Each of a corkscrew's two lever joints needs a permanent pin through a steel channel, 10.6 mm wide inside, with cheeks 1.2 mm thick. The parts inside have 2.9 mm holes and must still turn freely once the pin is set; the near cheek also has a 2.9 mm hole, but the far cheek may be pierced and countersunk to suit. The worse joint carries 450 N across the pin, and 680 N once, shared by both cheeks. Wet hands and washing-up are normal, the heads may stand at most 1.5 mm proud, and 400,000 are needed a year.

Setting a plain rivet would draw the cheeks together and clamp the joint. This one has a shoulder: the 2.8 mm shank ends at the far cheek's inner face in a 90° cone, which seats in a countersink there, and a 2 mm tail passes through. The setting force goes into the cone, so the channel keeps its width.

The tail is the weakest section. Half of 680 N over 3.14 mm² is 108 MPa in shear, which cold-headed stainless 304 bears. The soft grade also lets the tail be spun over without cracking, and it does not rust.

Both ends finish as like domes, 3.6 mm across and 1 mm high with a 0.3 mm rim, low enough not to catch in a pocket. Cold heading forms the head and the stepped shank from wire without waste, which suits 400,000 a year.

CAD program (CadQuery, mm):

```python
"""Rivet."""

import math

import cadquery as cq

SIDE = "XZ"
HEAD_D, HEAD_HEIGHT, HEAD_RIM = 3.6, 1, 0.3
RIVET_D = 2.8
TAIL_D = 2
SHOULDER = (RIVET_D - TAIL_D) / 2  # a 90 degree cone, which draws the holes of the parts inside into line and seats in the far cheek's countersink
SHEET = 1.2
ARM_HALF = 6.5
INNER_HALF = ARM_HALF - SHEET

# The domes are spherical caps on the heads' rims.
TOP = ARM_HALF + HEAD_HEIGHT
RIM = ARM_HALF + HEAD_RIM
DOME_R = ((HEAD_D / 2) ** 2 + (TOP - RIM) ** 2) / (2 * (TOP - RIM))
half_angle = math.asin(HEAD_D / 2 / DOME_R) / 2
mid_x = DOME_R * math.sin(half_angle)
mid_z = TOP - DOME_R * (1 - math.cos(half_angle))

rivet = (
    cq.Workplane(SIDE)
    .moveTo(0, -TOP)
    .threePointArc((mid_x, -mid_z), (HEAD_D / 2, -RIM))
    .lineTo(HEAD_D / 2, -ARM_HALF)
    .lineTo(TAIL_D / 2, -ARM_HALF)
    .lineTo(TAIL_D / 2, -INNER_HALF - SHOULDER)
    .lineTo(RIVET_D / 2, -INNER_HALF)
    .lineTo(RIVET_D / 2, ARM_HALF)
    .lineTo(HEAD_D / 2, ARM_HALF)
    .lineTo(HEAD_D / 2, RIM)
    .threePointArc((mid_x, mid_z), (0, TOP))
    .close()
    .revolve(360, (0, 0, 0), (0, 1, 0))
)

result = rivet
```
